The head is the upper block of a four-bar prosthetic knee and joins it to the socket. Positions are (y, z) in mm, y backward from the shank's axis, z up from the knee axis.

- **Top:** a pyramid, base 35 across at z 10 on the shank's axis, with a spigot 23 wide, 14 fore and aft and 3 long (corners R4), held by an M10 × 35 cap screw from below. The socket grips the pyramid with four M8 × 16 set screws. The rear one has its tip at (7.9, 23.4) and slopes down to the back at 14°; with the socket tilted fully back, these are (11.5, 22.2) and 21°. It is out of its thread when its outer end is 29 mm from there, and must not meet the rear lug before that.
- **Pivots:** (25, 0) and (46, -4), each with two flanged bushes 10 × 12 × 9, flange 18 × 1. Front-link hubs start 15.1 either side of centre; the rear link's cheeks are 21.2 apart inside.
- **Stop:** a bumper 18 × 10, centred at y 20, meets it at z -17.5.
- **Front:** a kneeling pad 26 wide, y -33.5 to -16.5, z -41 to -23.5, held by one M3 screw from behind at z -28.5; a knee cap with an M3 screw each side at (-21, -13).

Loads: 4.4 kN at the front pivot, 4.9 at the rear, 2.5 on the bumper, 700 N up through the pad. Sweat and rain. 1,000 a year.

Two pivots must stay parallel under 4.9 kN, so this is one block of 7075-T6, milled and anodised. Each bush seat is 12 mm and runs straight through.

The block is 28 wide at the knee axis, which leaves 1 mm for each flange and 0.1 of play before the hubs. The rear lug is only 19 wide, to fit between the cheeks. Two bushes reach 8 mm in from each side and leave 3 between them. At 4.9 kN each sees 2,450 / (10 × 9) = 27 MPa.

The underside is flat at z -17.5 as far back as y 25, which is the bumper's rear edge. The bolt head sinks 10 mm into a 17 mm counterbore, flush with that face and ahead of the bumper.

Above, a 38 mm barrel rounds in to the pyramid's 35. It is cut back on both sides for the link hubs. Behind it, a hollow before the rear lug lets the rear set screw out: at 21° the screw's outer end would meet the lug 36 mm from the tip's place, 7 mm after it has left its thread. In front, a tang 14 wide and 8 thick reaches down inside the kneeling pad, so the 700 N goes into metal and the screw only retains the pad.

CAD program (FreeCAD, mm):

```python
"""Head. A barrel with a rounded crown. Its underside lands on the extension bumper, and the tang under its nose carries the kneeling pad."""

import math
import FreeCAD as App
import Part
from FreeCAD import Vector

LEAD_IN = 0.4
PIVOT_A = (25, 0)  # knee axis: head and front links
PIVOT_B = (46, -4)  # head and rear link
BEARING_SEAT = 12
BEARING_LEAD_IN = 1
HEAD_HALF = 14
LUG_HALF = 9.5
LUG_R = 9.5
DOME_BASE_D = 35
SPIGOT, SPIGOT_R, SPIGOT_LENGTH, SPIGOT_PLAY = (23, 14), 4, 3, 0.1
BOLT_HOLE = 10.5


def arc_radius(run, rise):
    """Of an arc that leaves its tangent by rise over run."""
    return (run**2 + rise**2) / (2 * rise)


HEAD_TOP, HEAD_BOTTOM, HEAD_BACK_R = 10, -17.5, 10
HEAD_BACK, HEAD_NECK = PIVOT_A[0] + HEAD_BACK_R, ((37, 11.5), -6.5)  # the hollow before the lug lets the rear set screw out
CROWN_D, CROWN_FROM = 38, 1  # a barrel that rounds in from this height to the dome
LINK_CLEAR = (21, 32)  # the barrel is cut back for the front links: so far from the knee axis, at this angle
HEAD_RELIEF = 3  # its lower rear edges are cut away from the rear link's cheeks
NOSE_HALF, NOSE_ROOT, NOSE_FRONT, NOSE_TOP, NOSE_BLEND = 13, -14, -29, CROWN_FROM, 6
CHIN_TOP = -23.5
CHIN_SCREW_Z = -28.5
TANG_HALF, TANG_BACK, TANG_BOTTOM, TANG_R = 7, -21, -33.5, 2  # the head's tang inside the kneeling pad
BOLT_SEAT, BOLT_COUNTERBORE = -7.5, 17
CAP_SCREW, TRIM_THREAD = (-21, -13), (8, 10)  # tapped and drilled depth


def belt(*circles):
    """The face inside a belt laid anticlockwise round (centre, radius); a negative radius is a hollow, 0 a corner."""
    following_circles = circles[1:] + circles[:1]
    runs = []
    for (a, ra), (b, rb) in zip(circles, following_circles):
        a, b = Vector(*a), Vector(*b)
        turn = App.Rotation(Vector(0, 0, 1), math.degrees(math.asin((ra - rb) / (b - a).Length)))
        along = turn.multVec((b - a).normalize())
        out = Vector(along.y, -along.x, 0)
        runs.append((a + out * ra, b + out * rb, along))
    edges = []
    for (p, q, along), (following, _, onward), (centre, r) in zip(runs, runs[1:] + runs[:1], following_circles):
        edges.append(Part.LineSegment(p, q).toShape())
        if r:
            middle = Vector(*centre) + (along - onward).normalize() * abs(r)
            edges.append(Part.Arc(q, middle, following).toShape())
    return Part.Face(Part.Wire(edges))


def across(outline, x0, x1):
    """A side outline drawn out from x0 to x1."""
    side = App.Placement(Vector(x0, 0, 0), App.Rotation(Vector(1, 1, 1), 120))  # x to y, y to z
    return outline.transformed(side.toMatrix()).extrude(Vector(x1 - x0, 0, 0))


def polygon(*points):
    return belt(*((point, 0) for point in points))


def slab(x, y, z):
    """A block between the (low, high) of x, y and z."""
    return Part.makeBox(x[1] - x[0], y[1] - y[0], z[1] - z[0], Vector(x[0], y[0], z[0]))


def turned(outline):
    """A solid of revolution about z."""
    points = [Vector(r, 0, z) for r, z in outline]
    face = Part.Face(Part.makePolygon(points + points[:1]))
    return face.revolve(Vector(0, 0, 0), Vector(0, 0, 1), 360)


def entry(at, outward):
    """Where a hole starts or a fastener sits; its z points out of the work."""
    return App.Placement(Vector(*at), App.Rotation(Vector(0, 0, 1), Vector(*outward)))


def on_side(point, x):
    """The same for a point of a side outline, on the face at x."""
    return entry((x, *point), (math.copysign(1, x), 0, 0))


def shifted(x):
    return App.Placement(Vector(x, 0, 0), App.Rotation())


def hole(*steps, point=False):
    """The room of a stepped hole along -z: (diameter, depth) pairs, from above the face down; point: it ends in a drill's point."""
    last_d, last_depth = steps[-1]
    return turned([(0, -steps[0][1]), *((d / 2, -depth) for d, depth in steps), (0, -last_depth - point * 0.3 * last_d)])


def through(d, length, mouth=LEAD_IN):
    return hole((d + 2 * mouth, 0), (d, mouth), (d, length - mouth), (d + 2 * mouth, length))


def tapped(d, pitch, depth, drilled):
    return hole((d, 0), (d, depth), (d - pitch, depth), (d - pitch, drilled), point=True)


def rounded_block(width, depth, radius, z0, z1):
    block = slab((-width / 2, width / 2), (-depth / 2, depth / 2), (z0, z1))
    upright = [e for e in block.Edges if e.BoundBox.XLength < 0.01 and e.BoundBox.YLength < 0.01]
    return block.makeFillet(radius, upright)


def cut(piece, tool, *places):
    """Takes the tool out of the piece, at each place."""
    for place in places or [App.Placement()]:
        piece = piece.cut(tool.transformed(place.toMatrix()))
    return piece


def spigot_pocket(top):
    return rounded_block(*(size + SPIGOT_PLAY for size in SPIGOT), SPIGOT_R - 0.5, top - SPIGOT_LENGTH - 0.2, top + 1)


def head_side():
    return belt(((NOSE_FRONT + TANG_R, TANG_BOTTOM + TANG_R), TANG_R), ((TANG_BACK - TANG_R, TANG_BOTTOM + TANG_R), TANG_R), ((TANG_BACK + 6.5, HEAD_BOTTOM - 6.5), -6.5),
                ((PIVOT_A[0], HEAD_BOTTOM + HEAD_BACK_R), HEAD_BACK_R), (PIVOT_B, LUG_R), HEAD_NECK, ((PIVOT_A[0], HEAD_TOP - HEAD_BACK_R), HEAD_BACK_R), ((NOSE_FRONT, HEAD_TOP), 0))


def lug_relief():
    """What is cut away on each side of the head's lug."""
    return polygon((HEAD_BACK - 2 * HEAD_RELIEF, HEAD_BOTTOM - HEAD_RELIEF), (60, HEAD_BOTTOM - HEAD_RELIEF), (60, 20), (HEAD_BACK, 20), (HEAD_BACK, HEAD_BOTTOM + HEAD_RELIEF))


def link_relief():
    """What is cut away on each side of the barrel, for the hub of a front link."""
    clear, angle = LINK_CLEAR
    place = App.Placement(Vector(*PIVOT_A), App.Rotation(Vector(0, 0, 1), -angle))
    return polygon((-clear, -45), (50, -45), (50, 30), (-clear, 30)).transformed(place.toMatrix())


CROWN_R = arc_radius(HEAD_TOP - CROWN_FROM, (CROWN_D - DOME_BASE_D) / 2)


def crown():
    r = CROWN_D / 2
    low, high = Vector(r, 0, CROWN_FROM), Vector(DOME_BASE_D / 2, 0, HEAD_TOP)
    half_angle = math.asin((HEAD_TOP - CROWN_FROM) / CROWN_R) / 2
    middle = Vector(r - CROWN_R + CROWN_R * math.cos(half_angle), 0, CROWN_FROM + CROWN_R * math.sin(half_angle))
    lines = Part.makePolygon([high, Vector(0, 0, HEAD_TOP), Vector(0, 0, HEAD_BOTTOM), Vector(r, 0, HEAD_BOTTOM), low])
    profile = Part.Wire(lines.Edges + [Part.Arc(low, middle, high).toShape()])
    return Part.Face(profile).revolve(Vector(0, 0, 0), Vector(0, 0, 1), 360)


def nose_root():
    """Blends the barrel into the sides of the nose."""
    r, z = CROWN_D / 2, HEAD_BOTTOM
    front = -r - 1
    # Centre of the blend, and where it meets the barrel
    cx = NOSE_HALF + NOSE_BLEND
    cy = -math.sqrt((r + NOSE_BLEND)**2 - cx**2)
    tx, ty = cx * r / (r + NOSE_BLEND), cy * r / (r + NOSE_BLEND)
    # Middle of the blend
    towards = (Vector(-1, 0, 0) + Vector(-cx, -cy, 0).normalize()).normalize()
    mx, my = cx + NOSE_BLEND * towards.x, cy + NOSE_BLEND * towards.y
    plan = Part.Wire([
        Part.LineSegment(Vector(-NOSE_HALF, front, z), Vector(NOSE_HALF, front, z)).toShape(),
        Part.LineSegment(Vector(NOSE_HALF, front, z), Vector(NOSE_HALF, cy, z)).toShape(),
        Part.Arc(Vector(NOSE_HALF, cy, z), Vector(mx, my, z), Vector(tx, ty, z)).toShape(),
        Part.Arc(Vector(tx, ty, z), Vector(0, r, z), Vector(-tx, ty, z)).toShape(),
        Part.Arc(Vector(-tx, ty, z), Vector(-mx, my, z), Vector(-NOSE_HALF, cy, z)).toShape(),
        Part.LineSegment(Vector(-NOSE_HALF, cy, z), Vector(-NOSE_HALF, front, z)).toShape(),
    ])
    return Part.Face(plan).extrude(Vector(0, 0, NOSE_TOP - HEAD_BOTTOM))


TANG_THREAD = entry((0, NOSE_FRONT, CHIN_SCREW_Z), (0, -1, 0))

head = across(head_side(), -HEAD_HALF, HEAD_HALF)
# Nose and tang in front, lug behind
head = cut(head, slab((-20, 20), (-40, 0), (NOSE_TOP, 20)))
head = cut(head, slab((NOSE_HALF, 20), (-40, 0), (-45, NOSE_TOP)), shifted(0), shifted(-20 - NOSE_HALF))
head = cut(head, slab((TANG_HALF, 20), (-40, NOSE_ROOT), (-45, CHIN_TOP)), shifted(0), shifted(-20 - TANG_HALF))
head = cut(head, across(lug_relief(), LUG_HALF, 20), shifted(0), shifted(-20 - LUG_HALF))
# The barrel, with a flat on each side for a front link
head = head.fuse(crown().fuse(nose_root()).removeSplitter()).removeSplitter()
head = cut(head, across(link_relief(), HEAD_HALF, 20), shifted(0), shifted(-20 - HEAD_HALF))
head = cut(head, spigot_pocket(HEAD_TOP))
head = cut(head, hole((BOLT_COUNTERBORE, -1), (BOLT_COUNTERBORE, BOLT_SEAT - HEAD_BOTTOM), (BOLT_HOLE, BOLT_SEAT - HEAD_BOTTOM), (BOLT_HOLE, 30)), entry((0, 0, HEAD_BOTTOM), (0, 0, -1)))
head = cut(head, through(BEARING_SEAT, 2 * HEAD_HALF, BEARING_LEAD_IN), on_side(PIVOT_A, HEAD_HALF))
head = cut(head, through(BEARING_SEAT, 2 * LUG_HALF, BEARING_LEAD_IN), on_side(PIVOT_B, LUG_HALF))
head = cut(head, tapped(3, 0.5, *TRIM_THREAD), on_side(CAP_SCREW, NOSE_HALF), on_side(CAP_SCREW, -NOSE_HALF))
head = cut(head, hole((3, 0), (3, TANG_BACK - NOSE_FRONT)), TANG_THREAD)

result = head.removeSplitter()
Part.show(result)
```
